Two battery packs ride on the flat roof of a drone's plastic tank. The tray under them also has to brace the landing legs. Datum: the tray's underside, at the drone's centre; x aft.

- Packs: each 190 x 64 x 76 mm and 1.95 kg, side by side, centred at x = 15, on pads 4 mm thick.
- They slide out to the rear by hand. The floor of the box above is 22 mm higher, with some loose wires in between.
- Two straps, 20 x 2 mm, hold them down, at x = -26 and 86.
- Roof fixings for M5 screws: (±56, ±55).
- Leg brackets are screwed on top, through M5 fixings at (±56, ±120). In a hard landing each left and right pair is pulled apart with about 230 N, which the roof mustn't carry.
- A pump reaches back to x = -88.
- Rain and pesticide drift.
- 300 a year.

One flat sheet can carry the packs and tie the legs, so the tray is laser-cut from 1.52 mm 5052, which bends without cracking, and is then anodised.

Two bands, 20 mm wide, run across the floor and end in ears under the leg brackets. At a 5.5 mm hole 22 mm² remains, so 230 N gives about 10 MPa.

The packs have 192 x 130 mm of room. The front lip is 20 mm high and ends at x = -82.5, clear of the pump. The rear lip is 8.5 mm high. On their pads the packs lie 5.5 mm up, so they stop against it in flight but need lifting by only 3 mm to slide out.

Four side tabs, 14 mm high, have windows 22 mm wide at their feet. The straps pass through these and over the floor, so no strap is trapped against the tank. The floor also has four long slots.

The model, in CadQuery:

```python
"""Battery tray. Its ears tie the port legs to the starboard ones, its lips stop the packs both ways, and the straps run through its side anchors."""

import math
import cadquery as cq

UP = (0, 0, 1)
FORE = (-1, 0, 0)
AFT = (1, 0, 0)
PORT = (0, -1, 0)
STARBOARD = (0, 1, 0)
CLEAR = {2.5: 2.7, 3: 3.2, 4: 4.5, 5: 5.5}
LEG_X = 56
TRAY_T = 1.52
HANGER_Y = 120
BATTERY = (190, 64, 76)
BATTERY_X = 15
TRAY_ROOM, TRAY_SCREWS = (BATTERY[0] + 2, 2 * BATTERY[1] + 2), [(x, y) for x in (-LEG_X, LEG_X) for y in (-55, 55)]
TRAY_EAR, LIP_W, FRONT_LIP, REAR_LIP = 20, 120, 20, 8.5  # the packs are lifted 3 over the rear lip
STRAP_X, STRAP_W, STRAP_T = (-26, 86), 20, 2
ANCHOR_W, ANCHOR_H, ANCHOR_WINDOW = 32, 14, (STRAP_W + 2, 7, TRAY_T + STRAP_T + 0.5)  # window: wide, into the floor, high
TRAY_SLOTS, TRAY_SLOT = [(x, y) for x in (7, 23) for y in (-30, 30)], (48, 10)
LEGS = [(x, side) for side in (-1, 1) for x in (-LEG_X, LEG_X)]
TRAY_FLOOR = (TRAY_ROOM[0] - 2 * TRAY_T, TRAY_ROOM[1] - 2 * TRAY_T)  # between the bends, whose inner radius is one thickness
TRAY_FLANGES = [  # the middle of the bend's start, the way out, width, height
    ((BATTERY_X - TRAY_FLOOR[0] / 2, 0, 0), FORE, LIP_W, FRONT_LIP), ((BATTERY_X + TRAY_FLOOR[0] / 2, 0, 0), AFT, LIP_W, REAR_LIP),
    *(((x, way[1] * TRAY_FLOOR[1] / 2, 0), way, ANCHOR_W, ANCHOR_H) for x in STRAP_X for way in (PORT, STARBOARD))]


def tray_floor():
    ears = cq.Workplane("XY").pushPoints([(-LEG_X, 0), (LEG_X, 0)]).slot2D(2 * HANGER_Y + TRAY_EAR, TRAY_EAR, 90).extrude(TRAY_T)
    return (
        cq.Workplane("XY")
        .moveTo(BATTERY_X, 0)
        .rect(*TRAY_FLOOR)
        .extrude(TRAY_T)
        .union(ears)
        .pushPoints(TRAY_SLOTS)
        .slot2D(*TRAY_SLOT, 90)
        .cutBlind(TRAY_T)
        .pushPoints(TRAY_SCREWS + [(x, side * HANGER_Y) for x, side in LEGS])
        .circle(CLEAR[5] / 2)
        .cutBlind(TRAY_T)
    )


def flange(spot, way, width, height):
    c = math.sqrt(0.5)
    return (
        cq.Workplane(cq.Plane(origin=spot, xDir=way, normal=cq.Vector(way).cross(cq.Vector(UP))))
        .moveTo(0, 0)
        .threePointArc((2 * TRAY_T * c, 2 * TRAY_T * (1 - c)), (2 * TRAY_T, 2 * TRAY_T))
        .lineTo(2 * TRAY_T, height)
        .lineTo(TRAY_T, height)
        .lineTo(TRAY_T, 2 * TRAY_T)
        .threePointArc((TRAY_T * c, TRAY_T * (2 - c)), (0, TRAY_T))
        .close()
        .extrude(width / 2, both=True)
    )


piece = tray_floor()
for spot, way, width, height in TRAY_FLANGES:
    piece = piece.union(flange(spot, way, width, height))

wide, deep, high = ANCHOR_WINDOW
windows = cq.Workplane("XY").pushPoints([spot[:2] for spot, *_ in TRAY_FLANGES[2:]]).rect(wide, 2 * deep).extrude(high)

result = piece.cut(windows)
```
